A robot's forearm is a cage of four 18 mm aluminium bars. I want one plate that can close it at either end.

Origin is the middle of the face away from the bars; y runs along the arm's pivots. The bars stand at (±22, ±44) on one face. The other face takes, at the wrist, two cheeks centred on y = ±38 with one M8 each at x = 0 and 4 mm dowel holes at (±11, ±36). At the elbow it takes two plates centred on y = ±26, with M6 threads at x = -18, 0 and 18.

At rated torque each bar end brings 39 N m of twist and 42 of bending; a jam can triple both. The elbow's peak adds 2.3 kN of pull or push per bar. Outdoors, with thinner about. Four a year. Tell me what gives first in a jam.

One plate with both hole patterns serves either end, so there is a single part to mill. It is 6061-T6, 70 x 114 x 24 mm, machined with its four sockets bored in one set-up.

Each socket is 18.05 mm wide and 22 deep, with about 4 mm of wall to the edges. The bar is bonded in, and a 3 mm vent lets air out. A 5 mm pin of hardened stainless steel crosses each joint at half depth; its holes are reamed from both edges. The bars' designer is asked to put their pin holes 11 mm from the ends, to match. At rated torque the pin alone would see 39 / 0.018 = 2.2 kN, or 110 MPa in shear. The elbow's pull puts 2,300 / (π x 18 x 22) = 1.8 MPa on the bond.

Cheeks get plain M8 holes and four 4 mm dowel holes, the elbow plates six plain M6 holes. The designer of cheeks and elbow plates is asked for M8 and M6 screws 40 mm long; they reach 16 mm into threads that must be at least 17 deep. A 24 mm hole goes through the middle.

In a jam the bar would press on the mouth of a socket 18 deep with 6 x 126,000 / 18³ = 130 MPa. The 4 mm wall would then see 130 x 18 / 8 = 292 MPa, 22% past yield at 240, so the sockets would give first and could split. That is why they are 22 deep, in a plate 24 mm thick. The wall then sees 3 x 126,000 / (22² x 4) = 195 MPa, and the bars, at √(220² + 3 x 102²) = 282 MPa from bending and twist, bend first. For that the pins are hardened: in a jam one alone would see 3 x 110 = 330 MPa in shear, and a soft one can shear before the bars bend.

The model, in CadQuery:

```python
"""Link plate. The origin is the middle of the face that takes the cheeks or elbow plates; the bars stand in the face at z = 24."""

import cadquery as cq

CLEAR = {3: 3.4, 4: 4.5, 5: 5.5, 6: 6.6, 8: 9, 12: 13}
EDGE = 0.5  # lead-in of bores, spigots and shaft ends
BOND = 0.05  # on a socket that drawn bar is bonded into
DOWEL_DEPTH = 9
PLATE_THICK, PLATE_WAY = {"upper": 28, "fore": 24}, 24
BAR_D, BAR_Y, BAR_Z = {"upper": 20, "fore": 18}, {"upper": 23, "fore": 22}, 44
BAR_SEAT, BAR_PIN, BAR_WALL, BAR_VENT = {"upper": 25, "fore": 22}, {"upper": 6, "fore": 5}, 4, 3  # so deep that in a jam the forearm's bars bend before a socket splits
CHEEK_Z = 32
CHEEK_THICK = 12
PIVOT_CHEEK_THICK = 20
CHEEK_SCREW = {"upper": (12, 50, PIVOT_CHEEK_THICK / 2), "fore": (8, 40, CHEEK_THICK / 2)}  # size, length, from the cheek's inner face
CHEEK_DOWEL = (11, 4)  # across, and from the cheek's inner face
LEAF_Z, LEAF_THICK, LEAF_SCREWS, LEAF_DOWEL = 21, 10, (-18, 0, 18), 9  # the inner plates of each pivot
BOTH = (-1, 1)


def corners(x, y):
    return [(i * x, j * y) for i in BOTH for j in BOTH]


def leaf_holes(xs):
    return [(x, side * (LEAF_Z + LEAF_THICK / 2)) for x in xs for side in BOTH]


CHEEK_DOWELS, LEAF_DOWELS = corners(CHEEK_DOWEL[0], CHEEK_Z + CHEEK_DOWEL[1]), leaf_holes((-LEAF_DOWEL, LEAF_DOWEL))


def cheek_holes(link):
    return [(0, side * (CHEEK_Z + CHEEK_SCREW[link][2])) for side in BOTH]


def plate_half(link):
    return BAR_Y[link] + BAR_D[link] / 2 + BAR_WALL


def link_plate(link):
    """The end of a cage: the bars stand in the upper face, cheeks and leaves on the lower."""
    thick = PLATE_THICK[link]
    sockets = corners(BAR_Y[link], BAR_Z)
    socket_d = BAR_D[link] + BOND
    return (
        cq.Workplane("XY")
        .box(2 * plate_half(link), 2 * (BAR_Z + BAR_WALL) + BAR_D[link], thick, centered=(True, True, False))
        .edges("|Z")
        .fillet(4)
        .faces(">Z")
        .workplane(origin=(0, 0, 0))
        .pushPoints(sockets)
        .cskHole(socket_d, socket_d + 2 * EDGE, 90, depth=BAR_SEAT[link])
        .faces(">Z")
        .workplane(origin=(0, 0, 0))
        .pushPoints(sockets)
        .hole(BAR_VENT)
        .faces(">X")
        .workplane(origin=(0, 0, thick - BAR_SEAT[link] / 2))
        .pushPoints([(end * BAR_Z, 0) for end in BOTH])
        .hole(BAR_PIN[link])
        .faces(">Z")
        .workplane(origin=(0, 0, 0))
        .pushPoints(cheek_holes(link))
        .hole(CLEAR[CHEEK_SCREW[link][0]])
        .faces(">Z")
        .workplane(origin=(0, 0, 0))
        .pushPoints(leaf_holes(LEAF_SCREWS))
        .hole(CLEAR[6])
        .faces("<Z")
        .workplane(origin=(0, 0, 0))
        .pushPoints(CHEEK_DOWELS + LEAF_DOWELS * (link == "upper"))
        .cskHole(4, 4 + 2 * EDGE, 90, depth=DOWEL_DEPTH)
        .faces("<Z")
        .workplane(origin=(0, 0, 0))
        .hole(PLATE_WAY)
    )


result = link_plate("fore")
```
